Four of these locate a painted die-cast housing on a flat aluminium fixture plate, 10 mm thick, one at each corner. The operator drops the housing in from above many times an hour, and the paint must not be marked.

Put the datum at the vertical edge where the nest's two locating faces meet, at plate level. The housing's body is 124 × 170 mm with 5 mm corner radii. The nests' faces stand 124.4 × 170.4 mm apart, and the housing's underside sits 6 mm above the plate. A lug on the housing starts 19.2 mm along one face from the datum. An upright wall stands 17.8 mm outside the other face.

A lid presses the housing down with 83 N, mostly over the rear pair, about 36 N on each of those. Thread testing twists it with up to 2.5 N m, about 20 N on a corner. 600 a year.

Acetal won't scratch paint and slides well, so the housing finds its seat by itself. Loads of 20 to 36 N are nothing to it. I mill each nest from a block; the quantity doesn't justify a mould.

The block is 34 mm square and 14 mm high. It reaches 18 mm along the housing, short of the lug, and 16 mm outward, short of the wall. The pocket's floor is 6 mm up and its faces guide the last 6 mm. The top 2 mm open at 45 degrees to catch a housing that is set down slightly off.

The pocket's inner corner has a 4.5 mm radius, sharper than the housing's 5 mm, so the flat faces locate and the corner doesn't.

Two M4 screws hold the nest to the plate, one in each arm. Their heads lie in counterbores 6 mm deep, 2 mm below the top, where the casting can't touch them.

The screws don't place the nest. Their 4.5 mm holes let it shift 0.25 mm each way, and two nests shifted inward would leave 123.9 mm for a housing of 124 mm. Narrower screw holes wouldn't cure it: an M4 thread may measure only 3.84 mm, so even in 4.2 mm holes the end of a face could swing in by 0.29 mm.

So two 4 mm dowels in the plate place each nest, one in its outer corner and one under the pocket's floor, 28 mm apart. The nest's holes for them are 4.1 mm, reamed from above in the same clamping as the pocket. A new nest drops onto the dowels and needs no setting.

I ask the plate's designer for two reamed holes at each corner, 8 mm outward and 12 mm inward of the datum in both directions, within 0.03 mm of their places. Dowels of 4 × 10 mm are pressed 6 mm deep into them. They stand 4 mm out of the plate and end 2 mm below the housing. Play and error together then move the end of a face by 0.11 mm at most, and two nests leave at least 124.18 mm.

The part in build123d (millimetres):

```python
"""Corner nest. The work's corner lies at the origin."""

from collections import namedtuple
from build123d import *

NEST_LEAD = 2  # the nests' rims are chamfered
HOUSING_LIFT = 6
CORNER, CORNER_H, CORNER_ARM, CORNER_SCREWS = 34, 14, 16, [(8, -9), (-9, 8)]
CORNER_DOWELS, DOWEL_HOLE = [(8, 8), (-12, -12)], 4.1  # 4 mm dowels in the plate place the nest
CLEAR = {3: 3.4, 4: 4.5, 5: 5.5, 6: 6.6}
COUNTERBORE = {3: 6, 4: 8, 5: 10, 6: 11}
DOWN = (0, 0, -1)
CUT = Mode.SUBTRACT
STANDING = (Align.CENTER, Align.CENTER, Align.MIN)
Feature = namedtuple("Feature", "kind size at way depth more")
hole_table = []


def level(points, z):
    return [(x, y, z) for x, y in points]


def patch(xs, ys, mode=Mode.ADD, r=0):
    """A rectangle of a sketch, between two x and two y."""
    with Locations((sum(xs) / 2, sum(ys) / 2)):
        w, h = abs(xs[1] - xs[0]), abs(ys[1] - ys[0])
        RectangleRounded(w, h, r, mode=mode) if r else Rectangle(w, h, mode=mode)


def rod(d, points, way, length, mode=Mode.ADD):
    with Locations(*[Plane(p, z_dir=way).location for p in points]):
        Cylinder(d / 2, length, align=STANDING, mode=mode)


def noted(kind, size, points, way, depth, **more):
    hole_table.extend(Feature(kind, size, tuple(p), tuple(way), depth, more) for p in points)


def drilled(d, points, way, depth, kind="drill"):
    """A hole through a wall of that depth; kind: drill, ream, bore, flat for a flat-bottomed one, or seat for one bored to a shoulder."""
    rod(d, points, way, depth, CUT)
    noted(kind, d, points, way, depth)


def counterbored(d, points, way, depth, sunk):
    drilled(CLEAR[d], points, way, depth)
    drilled(COUNTERBORE[d], points, way, sunk, "flat")


def nest_pocket(xs, ys, r, floor, top):
    """A pocket whose rim opens at 45 degrees."""
    with BuildSketch(Plane.XY.offset(top - NEST_LEAD)) as seat:
        patch(xs, ys, r=r)
    extrude(seat.sketch, floor + NEST_LEAD - top, mode=CUT)
    extrude(seat.sketch, NEST_LEAD, taper=-45, mode=CUT)


CORNER_POCKET = ((-CORNER, 0), (-CORNER, 0), 4.5)

with BuildPart() as nest:
    with BuildSketch():
        patch((CORNER_ARM - CORNER, CORNER_ARM), (CORNER_ARM - CORNER, CORNER_ARM), r=3)
    extrude(amount=CORNER_H)
    nest_pocket(*CORNER_POCKET, HOUSING_LIFT, CORNER_H)
    counterbored(4, level(CORNER_SCREWS, CORNER_H), DOWN, CORNER_H, 6)
    for (x, y), top in zip(CORNER_DOWELS, (CORNER_H, HOUSING_LIFT)):  # the second starts at the pocket's floor
        drilled(DOWEL_HOLE, [(x, y, top)], DOWN, top, "ream")

result = nest.part
```
